- Core of a 2 kW laser cutting head. Datum: beam axis at the bottom face, z up, x forward.
- Carriage behind, at x = −33, past a 2 mm shield: M5 threads at y = ±23.5, z = 37 and 89; dowels at z = 63.
- Focus cell: M30 × 1.5 below, 36 then 38 mm above, moves ±3 mm; thumbed from the front at z = 63.
- Fibre collimator on top, z = 108: 42 mm spigot, four M4 on a 51 mm circle, centred by ±0.25 mm.
- Cover-glass drawer, 35 × 10 mm, from the front at the bottom; two M3 thumb screws at y = ±24, z = 5.
- Gas nose below: four M4 on the same circle, two dowels at y = ±25; 20 bar on 32 mm.
- On side y = 31: sensor box, M3 at x = 6, z = 12 and 82; hose stay, M5 at x = −21.5, z = 81 and 97.
- Cooling water, 3 bar, M6 fittings.
- 200 a year.

Everything here lines up on one beam, so it is one block of 6061, which also carries heat to the water. It is 62 mm square and 108 mm high, milled in six set-ups and anodised.

The bore steps down from the top: 42.5 mm for the collimator with its play, then 38, 36 and the M30 thread. The change from 38 to 36 mm lies below the thumb window, so the cell's lower O-ring passes no sharp edge.

Four M5 screws run from front to back beside the bore at y = ±23.5. That leaves 1.75 mm of wall to the 38 mm bore.

Gas pushes the nose down with 2 × π/4 × 32² = 1.6 kN, or 400 N on each M4.

Water runs down one 5 mm drilled way in a corner, between two side ports, and its open end is plugged. It cools only that corner directly; the rest relies on conduction. Four M4 holes near the top take the screws and plungers that centre the collimator.

The model, in FreeCAD:

```python
"""Head body. The bottom face lies at z = -165 here: take 165 off the brief's heights."""

import math

import FreeCAD as App
import Part
from FreeCAD import Vector


class Bolts:
    def __init__(self, size, length, grip, points):  # grip: from the joint face to under the head
        self.size, self.length, self.grip, self.points = size, length, grip, points


CENTRE = ((0, 0),)


def circle(pcd, count, first=0):
    return spokes(pcd, *(first + 360 * k / count for k in range(count)))


def spokes(pcd, *angles):
    return tuple((pcd / 2 * math.cos(math.radians(a)), pcd / 2 * math.sin(math.radians(a))) for a in angles)


def both_sides(*points):
    return tuple((x, side * y) for x, y in points for side in (1, -1))


def frame(origin, x_dir, z_dir):
    """The placement of a plane from its origin, x direction and normal."""
    x_dir, z_dir = Vector(*x_dir), Vector(*z_dir)
    return App.Placement(Vector(*origin), App.Rotation(x_dir, z_dir.cross(x_dir), z_dir, "ZXY"))


def on_x(x, way=1, at=(0, 0)):
    return frame((x, *at), (0, 1, 0), (way, 0, 0))


def on_y(y, way=1, at=(0, 0)):
    return frame((at[0], y, at[1]), (1, 0, 0), (0, way, 0))


def on_z(z, way=1, at=(0, 0)):
    return frame((*at, z), (1, 0, 0), (0, 0, way))


PITCH = {3: 0.5, 4: 0.7, 5: 0.8, 6: 1, 8: 1.25, 10: 1.5, 12: 1.75, 16: 2}
CLEARANCE = {3: 3.4, 4: 4.5, 5: 5.5, 6: 6.6, 8: 9, 10: 11, 12: 13.5, 16: 17.5}
COUNTERBORE = {3: 6.5, 4: 8, 5: 10, 6: 11, 8: 15, 10: 18, 12: 20, 16: 26}
DOWEL = {4: (12, 3.8), 12: (24, 11.8)}  # ISO 2338: length, and the drill before the reamer
TIGHT = 0.02  # taken off a bore that grips
LEAD_IN = 0.5
DOWEL_D, DOWEL_PLAY = 4, 0.05
DOWEL_TIGHT, DOWEL_FREE = DOWEL_D - TIGHT, DOWEL_D + DOWEL_PLAY
SHIELD_T = 2
HEAD_W = 62
HEAD_CORNER = 5
HEAD_Z = (-165, -57)
HEAD_BOLTS, HEAD_DOWELS = Bolts(5, 55, 43, both_sides((-76, 23.5), (-128, 23.5))), both_sides((-102, 23.5))  # z, y
FOCUS_D = 36
FOCUS_STEP = -137
FOCUS_THREAD = (30, 1.5)
FOCUS_TRAVEL = 3
FOCUS_KNURL = (35, -109, -95)
FOCUS_WINDOW = (36, 16)
FOCUS_WINDOW_DEEP = 21
FOCUS_TOP_D = 38
FOCUS_WIDE = -112
DRAWER_W = 35
DRAWER_H = 10
DRAWER_EARS = 56
DRAWER_BOLTS = Bolts(3, 12, 6, ((-24, 0), (24, 0)))
COLLIMATOR_D = 42
CENTRING, CENTRING_DEEP, CENTRING_SCREW = 0.5, 8, 4  # two set screws push the collimator against two plungers, and so centre the beam in the nozzle
OPTIC_BOLTS = Bolts(4, 12, 6, circle(51, 4, 45))
NOSE_BOLTS, NOSE_DOWELS = Bolts(4, 12, 6, spokes(51, 65, 115, -65, -115)), both_sides((0, 25))
WATER_AT = (-19, 15)
WATER_Z = (-99, -146)
SENSOR_AT = (6, -118)
SENSOR_BOX_BOLTS = Bolts(3, 25, 19.5, ((-35, 0), (35, 0)))
STAY_BOLTS = Bolts(5, 18, 10, ((-21.5, -68), (-21.5, -84)))


def half_section(profile):
    """The half section of a round piece from its corners (diameter, z)."""
    corners = [Vector(d / 2, 0, z) for d, z in profile]
    return Part.Face(Part.makePolygon(corners + corners[:1]))


def outline(plane, points):
    """A flat face from corners (x, y) or (x, y, radius)."""
    spots, spans = [Vector(p[0], p[1], 0) for p in points], []
    for k, (p, corner) in enumerate(zip(points, spots)):
        if len(p) > 2:
            radius = p[2]
            back = (spots[k - 1] - corner).normalize()
            ahead = (spots[(k + 1) % len(spots)] - corner).normalize()
            half = back.getAngle(ahead) / 2
            trim = radius / math.tan(half)
            middle = corner + (back + ahead).normalize() * (radius / math.sin(half) - radius)
            spans.append((corner + back * trim, middle, corner + ahead * trim))
        else:
            spans.append((corner,))
    edges = []
    for k, span in enumerate(spans):
        edges.append(Part.LineSegment(spans[k - 1][-1], span[0]).toShape())
        if len(span) > 1:
            edges.append(Part.Arc(*span).toShape())
    return Part.Face(Part.Wire(edges)).transformed(plane.toMatrix())


def oblong(plane, x0, x1, y0, y1, radius):
    return outline(plane, [(x, y, radius) for x, y in ((x0, y0), (x1, y0), (x1, y1), (x0, y1))])


def rounds(plane, profile, points=CENTRE):
    """A round shape at each point of a plane."""
    shape = half_section(profile).revolve(Vector(0, 0, 0), Vector(0, 0, 1), 360)
    return [shape.transformed((plane * App.Placement(Vector(x, y, 0), App.Rotation())).toMatrix()) for x, y in points]


def bore(plane, d, depth, points=CENTRE):
    """A flat-bottomed or through hole, down from the plane."""
    return rounds(plane, [(0, 0), (d, 0), (d, -depth), (0, -depth)], points)


def pilot(plane, d, depth, points=CENTRE):
    """A bore that takes a spigot or a bearing, with its lead-in."""
    return rounds(plane, [(0, 0), (d + 2 * LEAD_IN, 0), (d, -LEAD_IN), (d, -depth), (0, -depth)], points)


def drill(plane, d, depth, points=CENTRE):
    """A blind hole that ends in the point of a 140 degree drill."""
    return rounds(plane, [(0, 0), (d, 0), (d, -depth), (0, -depth - 0.182 * d)], points)


def thread_depth(bolts):
    return math.ceil(2 * (bolts.length - bolts.grip + 1.5 * PITCH[bolts.size])) / 2


def tap(plane, bolts):
    """Blind tapped holes under a joint face, drilled two pitches deeper than the thread."""
    d, core, depth = bolts.size, round(bolts.size - PITCH[bolts.size], 1), thread_depth(bolts)
    deep = depth + 2 * PITCH[d]
    return rounds(plane, [(0, 0), (d, 0), (d, -depth), (core, -depth), (core, -deep), (0, -deep - 0.182 * core)], bolts.points)


def clear(plane, bolts, thickness):
    """Clearance holes above a joint face, counterbored beyond the grip."""
    d, wide = CLEARANCE[bolts.size], COUNTERBORE[bolts.size]
    return rounds(plane, [(0, 0), (d, 0), (d, bolts.grip), (wide, bolts.grip), (wide, thickness), (0, thickness)], bolts.points)


def dowel_depth(d):
    return DOWEL[round(d)][0] / 2 + 1


def ream(plane, d, points):
    """Blind holes for half of a dowel."""
    deep, drilled = dowel_depth(d), DOWEL[round(d)][1]
    return rounds(plane, [(0, 0), (d, 0), (d, -deep), (drilled, -deep), (drilled, -deep - 1), (0, -deep - 1 - 0.182 * drilled)], points)


def upright(x, way=1):
    """A plane across x whose points are (z, y)."""
    return frame((x, 0, 0), (0, 0, 1), (way, 0, 0))


SENSOR_FACE = frame((SENSOR_AT[0], HEAD_W / 2, SENSOR_AT[1]), (0, 0, 1), (0, 1, 0))
FITTING_THREAD = Bolts(6, 5, 0, CENTRE)
PORT_THREAD = 8
WATER_PORTS = [on_y(HEAD_W / 2, 1, (WATER_AT[0], z)) for z in WATER_Z]
WATER_WAYS = [(on_z(HEAD_Z[0], -1, WATER_AT), WATER_Z[0] - HEAD_Z[0] + 3), *((port, HEAD_W / 2 - WATER_AT[1] + 1) for port in WATER_PORTS)]
FOCUS_FLOOR = FOCUS_STEP - FOCUS_TRAVEL
CENTRING_Z = HEAD_Z[1] - CENTRING_DEEP / 2
CENTRING_FACES = [on_x(HEAD_W / 2, 1, (0, CENTRING_Z)), on_y(-HEAD_W / 2, -1, (0, CENTRING_Z)), on_x(-HEAD_W / 2, -1, (0, CENTRING_Z)), on_y(HEAD_W / 2, 1, (0, CENTRING_Z))]  # screws, then plungers
CENTRING_WALL, DRAWER_FACE = (HEAD_W - COLLIMATOR_D) / 2, on_x(HEAD_W / 2, 1, (0, HEAD_Z[0] + DRAWER_H / 2))
STAY_FACE = on_y(HEAD_W / 2)
STAY_TAPS = Bolts(STAY_BOLTS.size, STAY_BOLTS.length, STAY_BOLTS.grip, [(x, -z) for x, z in STAY_BOLTS.points])


def drawer_plan(play, front, fillet_r):
    """The tongue that carries the glass, and the ears in front of the head."""
    half, ears, face = DRAWER_W / 2 - play, DRAWER_EARS / 2, HEAD_W / 2
    side = [(-half, half, half - 0.5), (face, half, fillet_r), (face, ears), (face + front, ears, 3)]
    return outline(on_z(HEAD_Z[0]), side + [(x, -y, *r) for x, y, *r in side[::-1]])


def drawer_channel():
    return drawer_plan(0, 16, 3.8)


def focus_window():
    (width, height), middle = FOCUS_WINDOW, sum(FOCUS_KNURL[1:]) / 2
    return oblong(on_x(HEAD_W / 2), -width / 2, width / 2, middle - height / 2, middle + height / 2, 4.5)


low, high = HEAD_Z
head = oblong(on_z(low), -HEAD_W / 2, HEAD_W / 2, -HEAD_W / 2, HEAD_W / 2, HEAD_CORNER).extrude(Vector(0, 0, high - low))

cutters = [
    *bore(on_z(high), FOCUS_THREAD[0], high - low),
    *bore(on_z(high), COLLIMATOR_D + CENTRING, CENTRING_DEEP),
    *pilot(on_z(high - CENTRING_DEEP), FOCUS_TOP_D, high - CENTRING_DEEP - FOCUS_WIDE),
    *pilot(on_z(FOCUS_WIDE), FOCUS_D, FOCUS_WIDE - FOCUS_FLOOR),
    focus_window().extrude(Vector(-FOCUS_WINDOW_DEEP, 0, 0)),
    drawer_channel().extrude(Vector(0, 0, DRAWER_H)),
    *tap(DRAWER_FACE, DRAWER_BOLTS),
    *tap(on_z(high), OPTIC_BOLTS),
    *tap(on_z(low, -1), NOSE_BOLTS),
    *ream(on_z(low, -1), DOWEL_TIGHT, NOSE_DOWELS),
    *clear(upright(-HEAD_W / 2 - SHIELD_T), HEAD_BOLTS, HEAD_W + SHIELD_T),
    *ream(upright(-HEAD_W / 2, -1), DOWEL_FREE, HEAD_DOWELS),
    *tap(SENSOR_FACE, SENSOR_BOX_BOLTS),
    *tap(STAY_FACE, STAY_TAPS),
]
for face in CENTRING_FACES:
    cutters += bore(face, CENTRING_SCREW, CENTRING_WALL + 1)
for port, depth in WATER_WAYS:
    cutters += drill(port, FITTING_THREAD.size - 1, depth)
    cutters += bore(port, FITTING_THREAD.size, PORT_THREAD)

for cutter in cutters:
    head = head.cut(cutter)

result = head.removeSplitter()
Part.show(result)
```
